- Turns air pressure into push on a central stem, in the lower half of a tandem cylinder.
- Datum: centre of the underside, z up. Bore 40 mm, stroke 20 mm.
- The stem has a shoulder of 8.96 mm diameter with a 0.3 mm chamfer at its edge, which seats at z = 9.5. Below it come a neck of 4.9 mm, 1.3 mm long, and an M6 × 0.75 thread down to z = 0.5.
- The stem is hollow, and air must pass up through it. None may leak along its thread; a 5 × 1 O-ring fits the neck.
- Bought rings to carry: a double-acting seal 40 × 32 × 3 and a guide ring 40 × 37 × 3.
- Load: 8 bar from below, 1005 N.
- The cylinder's vent opens at z = 13 with the piston at the top, and must stay uncovered. At the bottom the floor is 0.5 mm away.
- Needed: 400 a year.

Two rings and a thread have to fit below the vent at 13 mm. A height of 11 mm does it: the seal groove starts at z = 1.5 and the guide groove at 6.4. I turn the piston from 6061-T6 bar to 39.6 mm, so the guide ring and not the metal runs on the bore.

The stem enters a 9 mm pilot, 1.5 mm deep, which centres it. Under the pilot a 6.5 mm recess, 1.4 mm deep, holds the O-ring round the neck. That leaves 8.1 mm of M6 fine thread. The push goes through the shoulder, on about 17 mm²: 1005 / 17 = 59 MPa, well within the alloy's strength.

The thread runs right through, so air enters the hollow stem from below. Two 3 mm holes, 25 mm apart, take a pin spanner for tightening. They are drilled in a jig and leave 2 mm to the seal groove.

CAD program (build123d, mm):

```python
"""Lower piston. Pushes the stem on the closing stroke; an O-ring seals the stem's thread"""

from math import radians, tan
from build123d import *

M6_FINE = (6, 0.75, 5.25)
LEAD_IN, EDGE_BREAK = 0.5, 0.3
DRILL_ANGLE = 118
BORE = 40
PISTON_D = 39.6
LOWER_PISTON_H = 11
SEAL_ROOT = 32
SEAL_GROOVE_W = 3.5
BAND_ROOT = 37
BAND_GROOVE_W = 3.15
LOWER_GROOVES = {"seal": (1.5, SEAL_GROOVE_W, SEAL_ROOT), "band": (6.4, BAND_GROOVE_W, BAND_ROOT)}
PILOT_DEPTH = 1.5
NECK_GLAND_D = 6.5
NECK_GLAND_H = 1.4
NECK_LEAD = 0.2
SPANNER_HOLE_D, SPANNER_HOLE_DEPTH, SPANNER_PITCH = 3, 4, 25
STEM_NOMINAL = 9


def pair(pitch):
    return (-pitch / 2, pitch / 2)


STAND = (Align.CENTER, Align.CENTER, Align.MIN)
HANG = (Align.CENTER, Align.CENTER, Align.MAX)


def point_length(d):
    return d / 2 / tan(radians(DRILL_ANGLE / 2))


def countersink(d, lead):
    Cone(d / 2, d / 2 + lead, lead, align=HANG, mode=Mode.SUBTRACT)


def flat_hole(d, depth, lead=0):
    Cylinder(d / 2, depth, align=HANG, mode=Mode.SUBTRACT)
    if lead:
        countersink(d, lead)


def drilled_hole(d, depth, lead=0):
    flat_hole(d, depth, lead)
    with Locations((0, 0, -depth)):
        Cone(0, d / 2, point_length(d), align=HANG, mode=Mode.SUBTRACT)


def facing(origin, way):
    return Plane(origin, z_dir=way)


def half_section(points):
    """A section in (radius, height), to be revolved about Z."""
    with BuildSketch(Plane.XZ) as section:
        Polygon(*points, align=None)
    return section.sketch


def ring_groove(z, width, inner_d, outer_d):
    revolve(half_section([(inner_d / 2, z), (outer_d / 2, z), (outer_d / 2, z + width), (inner_d / 2, z + width)]), Axis.Z, mode=Mode.SUBTRACT)


with BuildPart() as piston:
    Cylinder(PISTON_D / 2, LOWER_PISTON_H, align=STAND)
    chamfer(piston.edges().filter_by(GeomType.CIRCLE), LEAD_IN)
    for z, width, root in LOWER_GROOVES.values():
        ring_groove(z, width, root, BORE)
    with Locations((0, 0, LOWER_PISTON_H)):
        flat_hole(STEM_NOMINAL, PILOT_DEPTH, EDGE_BREAK)
        flat_hole(M6_FINE[0], LOWER_PISTON_H)
        with Locations((0, 0, -PILOT_DEPTH)):
            flat_hole(NECK_GLAND_D, NECK_GLAND_H, NECK_LEAD)
    # Holes for a face pin spanner
    with Locations(*[facing((x, 0, 0), (0, 0, -1)) for x in pair(SPANNER_PITCH)]):
        drilled_hole(SPANNER_HOLE_D, SPANNER_HOLE_DEPTH)

result = piston.part
```
